- Closes the rear of a quadcopter's belly, and opens by hand through 90 degrees to let the battery slide out.
- Datum: craft centre in the seam plane; y rearward, z up.
- Doorway: x = ±21.8, top at z = -6.7, floor cut from y = 31.7. The belly floor is at z = -44 and rises by 4 degrees behind y = 31.7; the rear face runs from y = 47 at the bottom to 52 at the top in the middle, and 2 to 5 further back at the doorway's sides.
- Hinge saddles, 2.6 wide, on the axis y = 35, z = -40.8, reaching out to x = ±24.8. They are open at the top: the door is laid in from inside the shell, and ribs under the battery tray then close them at z = -39.4.
- Above the doorway a rib, 17 long, has its front face at y = 50.5 and its underside at z = -6.7. A finger recess lies rearward of it.
- A fixed stop faces rearward at y = 33.7, z = -13 to -10, 11 wide.
- The 112 g pack ends at y = 38.5. A foam pad, 24 x 10, squeezed to 2.2, sits behind it at z = -33.5.
- Opened before every flight. 100,000 a year.

Hundreds of openings without tools call for a spring latch, and at this volume it should be part of the door. I mould the whole door in ABS, 1.2 mm thick and painted.

The hook overlaps the rib by 1.3 mm. A straight leaf, 2 thick and 12.8 long, would strain 1.5 x 2 x 1.3 / 12.8² = 2.4 %, too much for ABS again and again. I fold the latch back on itself, which more than doubles the bending length in the same depth. It narrows by 4 degrees a side toward the fold, so that the mould steel shuts off there, and the door draws rearward without a slide.

The door is L-shaped and wraps under the belly. Its 2.4 pivots have 0.6 radii at their roots. Four open cells back the foam pad, stiff without a thick lump. Walls 1.2 thick, like the skin they stand on, would come to nearly 1.4 at the root with their draft, sink the rear face and show through the paint. So I make them 0.6, which leaves under 0.8 at the root, about two thirds of the skin.

CAD program (CadQuery, mm):

```python
"""Battery door."""

import math
import cadquery as cq

ROTOR = 126  # rotor axes, in x and y
REACH = ROTOR * math.sqrt(2)
ARMS = (225, 315, 45, 135)  # front right, front left, rear left, rear right
WALL = 1.2
CORNER, ROOT = WALL / 2, WALL / 3  # inside radii: between walls, and at the roots of ribs and bosses
SHUT_OFF = 4  # degrees at which the halves of a mould meet beside a window
HULL = [
    (37.5, 37.5, 19.5, 19.5, 29, 22, 22, -30),
    (50, 29.5, 36, 9.5, 27.5, 42, 12, -29.5),
    (66, 24, 58, 5.5, 23.5, 62, 5.5, -27),
    (84, 19.5, 81, 4, 19, 83, 3.5, -24),
    (102, 16, 101, 3.5, 15.5, 102, 3, -21),
    (120, 13.5, 120, 2.5, 12.5, 120, 3, -17.5),
    (136, 12.5, 136, 2, 11.5, 136, 3, -15),
    (146, 13, 146, 2, 14, 146, 4, -14.5),
    (156, 16, 156, 3, 20, 156, 6.5, -14.5),
    (167, 19.5, 167, 5, 24.5, 167, 9, -14.5),
    (REACH, 21, REACH, 6, 26, REACH, 10, -14.5),
]
BELLY_Z, BELLY_HALF, BELLY_FLARE = -44, 28.5, 27
BELLY_ACROSS = (0, 15, 30, 48)
BELLY_ENDS = [(1, 52.6, 55.6, 62.5, 72), (-15, 51.8, 54, 59.3, 66.5), (-30, 49.9, 51.5, 55, 60.5), (-46, 47.2, 48, 50.2, 54)]  # height, then y at each place across
PAD_Z = -29
DOOR_HALF, DOOR_TOP, DOOR_EDGE, FLOOR_EDGE, DOOR_SLOPE = 21.5, -7, 33.8, 31.7, 4
PIVOT_Y = 35
PIVOT_Z = -40.8
PIVOT_D = 2.4
PIVOT_END = 24.3
LATCH_HALF, LATCH_ROOT, LATCH_BEND, LATCH_LEAF, LATCH_TIP = 5.5, -14.4, 37.5, 2, 55.5
LATCH_R = 3.5
LATCH_FACE = 51
LATCH_CATCH = 50.3
LATCH_HOOK = 1.3
STOP_WEB = 0.6  # the ribs behind the pack's cushion, thin enough not to sink the painted skin
BATTERY = (35, 82, 24)
BATTERY_Y = -2.5
BATTERY_REAR = BATTERY_Y + BATTERY[1] / 2
CUSHION, CUSHION_SQUEEZED, CUSHION_Z = (24, 10, 3), 2.2, (-27, -33.5)  # foam at each end of the pack; heights at the front and on the door


def tan(degrees):
    return math.tan(math.radians(degrees))


def block(x0, x1, y0, y1, z0, z1):
    return cq.Workplane("XY", origin=(x0, y0, z0)).box(x1 - x0, y1 - y0, z1 - z0, centered=False)


def sharp_edges(body, inside=True, least=30):
    """The edges at which two faces of a shape meet in an inside corner, or else an outside one, of more than least degrees."""
    solid, found = body.solids().val(), []
    for edge in solid.Edges():
        faces = edge.ancestors(solid, "Face").Faces()
        if len(faces) == 2:
            middle = edge.positionAt(0.5)
            a, b = (f.normalAt(middle) for f in faces)
            if math.degrees(a.getAngle(b)) > least and solid.isInside(middle + (a - b) * 0.01) == inside:
                found.append(edge)
    return found


def between(rows, knots, u):
    """The row at u on a smooth curve through the given rows."""
    def slope(k):
        pairs = [(j, knots[j + 1] - knots[j]) for j in (k - 1, k) if 0 <= j < len(rows) - 1]
        return [sum((rows[j + 1][i] - rows[j][i]) / h ** 2 for j, h in pairs) / sum(1 / h for _, h in pairs) for i in range(len(rows[0]))]
    k = min(max(sum(knot <= u for knot in knots) - 1, 0), len(rows) - 2)
    h = knots[k + 1] - knots[k]
    t = (u - knots[k]) / h
    return [(1 + 2 * t) * (1 - t) ** 2 * a + t * (1 - t) ** 2 * h * p + t * t * (3 - 2 * t) * b + t * t * (t - 1) * h * q
            for a, b, p, q in zip(rows[k], rows[k + 1], slope(k), slope(k + 1))]


def steps(first, last, count):
    return [first + (last - first) * k / count for k in range(count + 1)]


def swapped(r):
    return r[1], r[0], r[3], r[2], r[4], r[6], r[5], r[7]


BEYOND = tuple(2 * REACH - v if i in (0, 2, 5) else v for i, v in enumerate(HULL[-2]))
FLANK = [*map(swapped, [BEYOND, *HULL[:0:-1]]), *HULL, BEYOND]
RUN = [0]
for here, there in zip(FLANK, FLANK[1:]):
    RUN.append(RUN[-1] + math.dist(here[:2], there[:2]))
RUN = [u - RUN[-1] / 2 for u in RUN]
AT_ROTOR = RUN[-2]


def seam_point(u, inset):
    here, before, after = (cq.Vector(*between(FLANK, RUN, u + du)[:2], 0) for du in (0, -0.05, 0.05))
    way = (after - before).normalized() if abs(u - AT_ROTOR) > 1e-6 else cq.Vector(1, 0, 0)
    return here + cq.Vector(way.y, -way.x, 0) * inset


def flank_section(u, inset):
    """From the seam down to the keel, leaning in for draft."""
    x, y, z = between(FLANK, RUN, u)[5:8]
    climb = between(FLANK, RUN, u + 0.5)[7] - between(FLANK, RUN, u - 0.5)[7]
    start, high = seam_point(u, inset), cq.Vector(0, 0, z + inset * math.hypot(1, climb))
    run = cq.Vector(x, y, 0) - start
    full, crease = 0.64, 0.02
    return cq.Edge.makeBezier([start, start + run * 0.02 + high * full, start + run * 0.42 + high * (1 - crease), start + run + high])


def edge_near(face, point):
    return min(face.Edges(), key=lambda e: (e.positionAt(0.5) - point).Length)


def line_across(p):
    """From a point on one side of an arm to its twin on the other."""
    return cq.Edge.makeLine(p, cq.Vector(p.x, -p.y, p.z))


def planar(edges):
    return cq.Face.makeFromWires(cq.Wire.assembleEdges(edges))


def turned(shapes):
    """Shapes of one arm, repeated on all four."""
    return [s.rotate(cq.Vector(0, 0, 0), cq.Vector(0, 0, 1), a) for a in ARMS for s in shapes]


def hull(inset=0.0):
    """The X-shaped body below the seam: four flanks, a strip along each arm and a flat middle."""
    grid = [[curve.positionAt(v, mode="parameter") for v in steps(0, 1, 8)]
            for curve in (flank_section(u, inset) for u in steps(0, AT_ROTOR, 36))]
    face = cq.Face.makeSplineApprox(grid, tol=0.03, minDeg=3, maxDeg=3)
    seam, keel, section = (edge_near(face, grid[i][j]) for i, j in ((18, 0), (18, -1), (-1, 4)))
    foot, across = (line_across(p) for p in sorted((section.startPoint(), section.endPoint()), key=lambda p: abs(p.z)))
    closing = planar([section, across, section.mirror("XZ"), foot])
    strip = cq.Face.makeRuledSurface(keel, keel.mirror("XZ"))
    inner = line_across(min((keel.startPoint(), keel.endPoint()), key=lambda p: p.x))
    faces = [*turned([face, face.mirror("XZ"), strip, closing]), planar(turned([inner])), planar(turned([seam, seam.mirror("XZ"), foot]))]
    return cq.Solid.makeSolid(cq.Shell.makeShell(faces)).fix()


def belly(inset=0.0):
    """The battery box: flared sides, and hollow ends that follow the waist."""
    low, knee, top = BELLY_Z + inset, PAD_Z + 12, -1.5
    half = lambda z: BELLY_HALF + (z - BELLY_Z) * tan(BELLY_FLARE) - inset / math.cos(math.radians(BELLY_FLARE))
    plans = []
    for z, *ys in BELLY_ENDS:
        points = [(x, y - inset * math.hypot(1, 2 * (y - ys[0]) / max(x, 30)), z) for x, y in zip(BELLY_ACROSS, ys)]
        through = [(-x, y, z) for x, y, z in points[:0:-1]] + points
        end = cq.Edge.makeSpline([cq.Vector(*p) for p in through], parameters=[float(k) for k in range(7)])
        other = end.rotate(cq.Vector(0, 0, 0), cq.Vector(0, 0, 1), 180)
        plans.append(cq.Wire.assembleEdges([
            end, cq.Edge.makeLine(end.endPoint(), other.startPoint()),
            other, cq.Edge.makeLine(other.endPoint(), end.startPoint()),
        ]))
    slope = tan(DOOR_SLOPE)
    below = (
        cq.Workplane("YZ")
        .polyline([(FLOOR_EDGE - 20, low - 20 * slope), (FLOOR_EDGE + 60, low + 60 * slope), (FLOOR_EDGE + 60, low - 20 * slope)])
        .close()
        .extrude(60, both=True)
    )
    return (
        cq.Workplane("XZ")
        .polyline([(-half(low), low), (half(low), low), (half(knee), knee), (half(knee), top), (-half(knee), top), (-half(knee), knee)])
        .close()
        .extrude(80, both=True)
        .edges("|Y and <Z")
        .fillet(7 - inset)
        .intersect(cq.Solid.makeLoft(plans))
        .cut(below)
    )


def underside(inset=0.0):
    """The lower shell as one solid: hull and belly."""
    return belly(inset).union(hull(inset))


def door_outline():
    """The door as seen from behind, drawn forward to its lower edge."""
    rims = []
    for y, g in ((DOOR_EDGE, 0), (62, (DOOR_EDGE - 62) * tan(0.7))):
        corners = [(x * (DOOR_HALF + g), y, z) for x, z in ((-1, -50), (1, -50), (1, DOOR_TOP + g), (-1, DOOR_TOP + g))]
        rim = cq.Face.makeFromWires(cq.Wire.makePolygon([cq.Vector(*p) for p in corners], close=True))
        rims.append(rim.fillet2D(8, [v for v in rim.Vertices() if v.Z > -20]).outerWire())
    return cq.Solid.makeLoft(rims, True)


def latch_sides():
    """All between the latch's sides, which lean so that the steel in its fold shuts off."""
    front, widest = LATCH_BEND - LATCH_R - 1, LATCH_CATCH - 0.3
    side = [(LATCH_HALF - (widest - front) * tan(SHUT_OFF), front), (LATCH_HALF, widest), (LATCH_HALF - 0.1, LATCH_TIP + 1)]
    return cq.Workplane("XY", origin=(0, 0, -20)).polyline([*side, *((-x, y) for x, y in side[::-1])]).close().extrude(20)


def door_room():
    """The space in front of the door, between its lugs."""
    cheek = DOOR_HALF - 1.5
    outside = (
        cq.Workplane("XY", origin=(0, 0, -50))
        .polyline([(cheek + 5 * tan(0.7), PIVOT_Y - 5), (cheek - 25 * tan(0.7), PIVOT_Y + 25), (30, PIVOT_Y + 25), (30, PIVOT_Y - 5)])
        .close()
        .extrude(30)
    )
    lug = (  # lugs of the pivots
        cq.Workplane("YZ", origin=(DOOR_HALF - 3, 0, 0))
        .polyline([(PIVOT_Y, BELLY_Z), (55, BELLY_Z), (55, PIVOT_Z + 6), (PIVOT_Y, PIVOT_Z + 2.2)])
        .close()
        .extrude(8)
        .intersect(outside)
    )
    room = underside(WALL).intersect(block(-DOOR_HALF - 4, DOOR_HALF + 4, 25, 70, -50, -2)).cut(lug).cut(lug.mirror("YZ"))

    def at_lugs(edge):
        p = edge.positionAt(0.5)
        return p.y > PIVOT_Y + 1 and abs(p.x) < DOOR_HALF + 2 and p.z < PIVOT_Z + 6

    return room.newObject([e for e in sharp_edges(room, False) if at_lugs(e)]).fillet(CORNER)


def stop_block(x, width, height, corner, draft):
    """A rounded block from the cushion back into the door, widening by draft degrees."""
    near, far = (
        cq.Sketch().rect(width + 2 * g, height + 2 * g).vertices().fillet(corner + g)
        for g in (0, 12 * tan(draft))
    )
    return (
        cq.Workplane("XZ", origin=(x, BATTERY_REAR + CUSHION_SQUEEZED, CUSHION_Z[1]))
        .placeSketch(near, far.moved(cq.Location(cq.Vector(0, 0, -12))))
        .loft(ruled=True)
    )


top, hook, sill = LATCH_ROOT + 2 * LATCH_R, DOOR_TOP + 0.3 + LATCH_HOOK, LATCH_ROOT + LATCH_LEAF - 0.2
pitch = (CUSHION[0] - 0.4) / 4

# four cells that back the pack's cushion
stop = stop_block(0, 4 * pitch + STOP_WEB, CUSHION[1], 1 + STOP_WEB, 0.6)
for k in range(4):
    stop = stop.cut(stop_block((k - 1.5) * pitch, pitch - STOP_WEB, CUSHION[1] - 2 * STOP_WEB, 1, -0.6))

door = underside().intersect(door_outline()).cut(door_room()).union(stop.intersect(belly(WALL / 2)))
# roots of the ribs, on the inner skin
door = door.edges(cq.selectors.BoxSelector((-13, 46, -40), (13, 52, -28))).fillet(ROOT)

# folded spring with its hook and finger tab
latch = (
    cq.Workplane("YZ")
    .moveTo(LATCH_BEND, LATCH_ROOT)
    .lineTo(LATCH_FACE + 0.3, LATCH_ROOT - 0.3)
    .lineTo(LATCH_FACE + 0.3, sill)
    .lineTo(LATCH_BEND, LATCH_ROOT + LATCH_LEAF)
    .threePointArc((LATCH_BEND - LATCH_R + LATCH_LEAF, LATCH_ROOT + LATCH_R), (LATCH_BEND, top - LATCH_LEAF))
    .lineTo(LATCH_TIP, top - LATCH_LEAF + 0.3)
    .lineTo(LATCH_TIP, top + 0.1)
    .lineTo(LATCH_CATCH, top + 0.2)
    .lineTo(LATCH_CATCH, hook)
    .lineTo(LATCH_CATCH - 0.7, hook)
    .lineTo(LATCH_CATCH - 5, top + 0.15)
    .lineTo(LATCH_BEND, top)
    .threePointArc((LATCH_BEND - LATCH_R, LATCH_ROOT + LATCH_R), (LATCH_BEND, LATCH_ROOT))
    .close()
    .extrude(LATCH_HALF + 1, both=True)
    .edges(cq.selectors.NearestToPointSelector((0, LATCH_CATCH, top + 0.2)))
    .fillet(ROOT)
    .intersect(latch_sides())
)
door = door.cut(block(-LATCH_HALF - 0.8, LATCH_HALF + 0.8, LATCH_BEND, 62, sill, 0)).union(latch)
door = door.newObject([e for e in sharp_edges(door) if LATCH_ROOT - 1 < e.positionAt(0.5).z < sill - 0.5]).fillet(CORNER)

# a pivot on its cheek
x0, x1 = DOOR_HALF - 1.4, DOOR_HALF - 0.1
stub = (
    cq.Workplane("XY", origin=(0, PIVOT_Y, PIVOT_Z))
    .moveTo(x0, 0)
    .lineTo(PIVOT_END, 0)
    .lineTo(PIVOT_END, PIVOT_D / 2)
    .lineTo(x1 + CORNER, PIVOT_D / 2)
    .tangentArcPoint((x1, PIVOT_D / 2 + CORNER), relative=False)
    .lineTo(x1, 2.2)
    .lineTo(x0, 2.2)
    .close()
    .revolve(360, (0, 0, 0), (1, 0, 0))
)

result = door.union(stub).union(stub.mirror("YZ"))
```
